The muzzle of our ball launcher is the bare end of an aluminium tube, 50 mm outside. Hands and returning balls meet it, so it needs a blunt edge round the outside.

From the muzzle backward, only the first 8 mm of the tube is a full ring; behind that it is cut open for two wheels. The wheels are 86 mm across. Their axes lie 39 mm behind the muzzle and 61.5 mm above and below the tube's axis. Keep at least 3 mm away from them. The 44 mm bore must stay free.

The part carries no load but knocks and is never taken off. Two per machine, 6,000 a year.

A ring round the tube's end does the job. I mould it in glass-filled nylon, which takes knocks, and glue it on, since it never comes off.

The wheels set its size. It is 57 mm across and 6 mm long, flush with the muzzle. Its rear corner is then 33 mm ahead of a wheel's axis and 33 mm from it in height, 46.7 mm away. The tyre ends at 43 mm, so 3.7 mm stays free. At the full 8 mm length the gap would shrink to 2.3 mm.

The bore is 50.12 mm, which leaves a thin film for glue, with a 0.5 mm lead-in at the rear. The wall is about 3.4 mm. The outer front edge is rounded 1 mm, and that is what a hand meets. Nothing reaches over the tube's end, so the ball's way stays open.

The model, in CadQuery:

```python
"""Nose ring. Its rear face is z = 0, and z runs forward; the muzzle is at z = 6."""

import cadquery as cq

TUBE = 50  # outside of the launcher's tube; its wall is 3
NOSE_RING = (57, 6)

r, (d, length) = TUBE / 2 + 0.06, NOSE_RING
ring = (
    cq.Workplane("XZ")
    .polyline([(r + 0.5, 0), (d / 2, 0), (d / 2 - 0.15, length), (r, length), (r, 0.5)])
    .close()
    .revolve(360, (0, 0, 0), (0, 1, 0))
    .faces(">Z")
    .edges(cq.selectors.RadiusNthSelector(-1))
    .fillet(1)
)

result = ring
```
